- Backbone of a tilting screen head: it backs the display and carries the computer, microphones and hinge ears.
- Datum: middle of its front face; x sideways, y up, z to the rear.
- Front shell: screw posts end at z 0, at x ±84, y ±101. Inside it is 323 × 229 mm, arched 5 mm higher in the middle. Four longer posts, 6 mm thick, pass the plate and end at z 10, at x ±128, y ±105. Three antennas, 36 × 10 mm, lie in the shell at x 0 and ±46, y −104, and must have no metal behind them.
- Display: foam strips 12 mm wide and 160 mm high press on the plate at x ±86 and ±142.
- Hinge ears: M4 screws at x ±62.4, y −33 and −55, on the rear.
- Computer: four standoffs at x ±69, y −7 and 87. Display leads reach it from the front at x −38 to 38, y −14.
- Microphone disc: 36 mm across, facing up, on a 2 mm foam ring. The ring's seat is centred about y 113, z 30, and tilted 6.5°.
- Load: 20 N at the glass's top edge, y 115, carried to the ears.
- 1,000 a year.

Everything here mounts on one flat plate, except the microphones. A laser-cut sheet with one bend does both jobs: a 40 mm wide tongue at the top folds back through 96.5°, which brings it parallel to the microphone disc.

The press gives 20 N × 0.148 m = 3 N m at the upper ear screws. There the 2.28 mm sheet still has about 131 mm of width between its openings and holes, so it sees 26 MPa. Aluminium is enough and keeps the moving head light: about 0.3 kg, where steel would weigh nearly 0.9 kg.

The plate is 300 mm wide, so it backs all four foam strips. Four tabs reach the shell's posts. A window in the middle passes the display's leads to the computer. Two more windows save mass, and they lie between the foam strips so that these keep their backing.

The computer's standoffs are pressed into the sheet. M3 press-in standoffs need 6 mm to its edge, or the edge bulges and they hold less well. An edge straight across at y 92 would leave the upper two only 5 mm, so it rises to y 94 between the tongue and the upper tabs, which gives them 7 mm.

The part in FreeCAD (millimetres):

```python
"""Head plate. Presses the display through foam, and carries the computer, the ears and the microphones. z points to the back of the head."""

import math
import FreeCAD as App
import Part
from FreeCAD import Vector

HINGE_V = -44
SHEET_T = 2.28
PANEL_DEPTH = 13
PANEL_FIX = [(x, sy * 101) for x in (84, -84) for sy in (1, -1)]
MIC_DEPTH = 44
MIC_SLOPE = 6.5
EAR_X = 56
EAR_T = 12.7
EAR_FEET = 22
EAR_FIX = [(s * (EAR_X + EAR_T / 2), HINGE_V + v * EAR_FEET / 2) for s in (1, -1) for v in (1, -1)]
COMPUTER_V = 40
COMPUTER_FIX = (138, 94)
MIC_V = 116.5


def both(points):
    """A right half, and back along its mirror image."""
    return [*points, *((-x, v) for x, v in reversed(points) if x)]


def corners(x, y, middle=(0, 0)):
    return [(middle[0] + sx * x / 2, middle[1] + sy * y / 2) for sx in (1, -1) for sy in (1, -1)]


SIDES = (1, -1)  # towards +x, then towards -x


def holes(places, d, deep=60):
    return [Part.makeCylinder(d / 2, deep, Vector(x, y, -deep / 2)) for x, y in places]


def window(x0, x1, y0, y1, r):
    box = Part.makeBox(x1 - x0, y1 - y0, 9, Vector(x0, y0, -1))
    return box.makeFillet(r, [e for e in box.Edges if e.BoundBox.ZLength > 1])


def folded(length, high, slope, t, width):
    """A strip bent to a radius of one thickness: flat up to y = length, then up to z = high, leaning back by slope."""
    x = -width / 2
    lean = math.radians(slope)
    turn = math.radians(90 + slope)
    centre = Vector(x, length - 2 * t * math.tan(turn / 2), 2 * t)

    def bend(r, angle):
        return centre + Vector(0, math.cos(angle), math.sin(angle)) * r

    def arc(r):
        return Part.Arc(bend(r, -math.pi / 2), bend(r, lean - turn / 2), bend(r, lean)).toShape()

    top = Vector(x, length - high * math.tan(lean), high)
    top_inside = top - Vector(0, math.cos(lean), math.sin(lean)) * t
    start, start_inside = Vector(x, -107, 0), Vector(x, -107, t)
    section = Part.Wire([
        Part.makeLine(start, bend(2 * t, -math.pi / 2)),
        arc(2 * t),
        Part.makeLine(bend(2 * t, lean), top),
        Part.makeLine(top, top_inside),
        Part.makeLine(top_inside, bend(t, lean)),
        arc(t),
        Part.makeLine(bend(t, -math.pi / 2), start_inside),
        Part.makeLine(start_inside, start),
    ])
    return Part.Face(section).extrude(Vector(width, 0, 0))


high = MIC_DEPTH - PANEL_DEPTH + 18
part = folded(MIC_V, high, MIC_SLOPE, SHEET_T, 300)

outline = both([(74, -92), (74, -107), (94, -107), (94, -92), (150, -92), (150, 92), (94, 92), (94, 107), (74, 107), (74, 94), (20, 94), (20, 130)])  # y 94 leaves the computer's upper standoffs 7 to the edge
outline = [Vector(x, y, -9) for x, y in outline]
part = part.common(Part.Face(Part.makePolygon(outline + outline[:1])).extrude(Vector(0, 0, 108)))

cuts = [window(-44, 44, -34, -8, 6)]
for s in SIDES:
    cuts.append(window(*sorted((s * 98, s * 134)), -58, 58, 8))
cuts += holes(PANEL_FIX, 3.4, deep=10)
cuts += holes(EAR_FIX, 4.5, deep=10)
cuts += holes(corners(*COMPUTER_FIX, (0, COMPUTER_V)), 4.2, deep=10)

result = part.cut(cuts).removeSplitter()
Part.show(result)
```
